Ninety-six parallel rods stand in an 8 x 12 grid at 9 mm pitch and must all spin at one speed, up to 3,000 rpm. One rod is driven by a 25 W motor through a metal gear that will be cut to match yours. The other 95 each need this gear, meshing with every neighbour in its row and column: 14,250 a year.

Datum: the middle of the gear's width, on the rod's axis. The rod is 3.95 mm across, knurled to 4.0 mm over 7 mm about the datum. Acetal plates face the gear at ±4 mm and take the rod's thrust of 2.5 N either way. Round each rod, each plate has a recess 6.5 mm across and 11 mm deep.

Everything runs in light instrument grease. The gear must not slip on the rod.

At this number a moulded acetal gear is the clear choice. Neighbours are equal, so the pitch diameter must be 9 mm: module 0.5 with 18 teeth, just above 17, below which teeth are undercut.

At the motor's rated power one mesh carries at most 0.08 N m / 4.5 mm = 18 N. With sharp root corners, a tooth would be only 0.70 mm thick at its root, 1.125 mm below the tip, so on a 7 mm face a load at the tip would give 6 x 18 x 1.125 / (7 x 0.70²), or about 35 MPa. Acetal bears some 25 to 30 MPa over millions of turns, and the sharp corners would make matters worse. So each root corner has a 0.3 mm fillet, which clears the mating tips: the weakest section is then 0.77 mm thick and 0.94 mm below the tip, and sees 6 x 18 x 0.94 / (7 x 0.77²), or about 24 MPa. Each tooth is 0.1 mm thin, so a mesh has 0.2 mm of backlash.

The hub is 7.7 mm long between plates 8 mm apart, which leaves 0.3 mm of float. Its 7.6 mm faces bear on the plates round the recesses.

A short tapered nose at each end stands free in the recess. One takes the gate, so no gate mark touches a thrust face. The 3.92 mm bore presses on the 4.0 mm knurl, and a 4.2 mm mouth leads it on.

CAD program (CadQuery, mm):

```python
"""Pinion."""

from math import acos, cos, degrees, pi, radians, sin, tan
import cadquery as cq

PINION_BORE = 3.92
MODULE, TEETH, BACKLASH, PINION_FACE, PINION_L, PINION_HUB = 0.5, 18, 0.1, 7, 7.7, 7.6
ROOT_FILLET = 0.3  # sharp corners would overload the teeth
NOSE_ROOT = 6
NOSE_D = 5.8
NOSE_MOUTH = 4.2
NOSE_L = 9.7


def polar(r, angle):
    return r * cos(radians(angle)), r * sin(radians(angle))


def turned(*profile):
    return cq.Workplane("XZ").polyline(profile).close().revolve(360, (0, 0), (0, 1))


def pinion(hole):
    pitch_r, pressure = MODULE * TEETH / 2, radians(20)
    base_r, tip_r, root_r = pitch_r * cos(pressure), pitch_r + MODULE, pitch_r - 1.25 * MODULE
    step = 360 / TEETH

    def flank(r, side, tooth):
        roll = acos(min(1, base_r / r))
        half = (pi * MODULE / 2 - BACKLASH) / 2 / pitch_r + tan(pressure) - pressure - tan(roll) + roll
        return polar(r, tooth * step + side * degrees(half))

    def fillet(side, tooth):
        """Three points of a root fillet: its end on the flank, one between, and its end on the root circle."""
        (u, v), centre_r = flank(1, side, tooth), root_r + ROOT_FILLET
        along = (centre_r**2 - ROOT_FILLET**2) ** 0.5
        between = along - ROOT_FILLET * sin(pi / 4), ROOT_FILLET * (1 - cos(pi / 4))
        points = (along, 0), between, (along * root_r / centre_r, ROOT_FILLET * root_r / centre_r)
        return [(a * u - side * b * v, a * v + side * b * u) for a, b in points]

    outline = cq.Workplane("XY").moveTo(*fillet(-1, 0)[2])
    for k in range(TEETH):
        rise, fall = fillet(-1, k), fillet(1, k)
        outline = (
            outline.threePointArc(rise[1], rise[0])
            .lineTo(*flank(base_r, -1, k))
            .threePointArc(flank(pitch_r + 0.1, -1, k), flank(tip_r, -1, k))
            .lineTo(*flank(tip_r, 1, k))
            .threePointArc(flank(pitch_r + 0.1, 1, k), flank(base_r, 1, k))
            .lineTo(*fall[0])
            .threePointArc(fall[1], fall[2])
            .threePointArc(polar(root_r, (k + 0.5) * step), fillet(-1, k + 1)[2])
        )
    gear = outline.close().extrude(PINION_FACE / 2, both=True)
    hub = cq.Workplane("XY").circle(PINION_HUB / 2).extrude(PINION_L / 2, both=True)
    bore = cq.Workplane("XY").circle(hole / 2).extrude(PINION_L, both=True)
    return gear.union(hub).cut(bore)


nose = turned(
    (PINION_BORE / 2, PINION_L / 2),
    (NOSE_ROOT / 2, PINION_L / 2),
    (NOSE_D / 2, NOSE_L / 2),
    (NOSE_MOUTH / 2, NOSE_L / 2),
)

result = pinion(PINION_BORE).union(nose).union(nose.mirror("XY"))
```
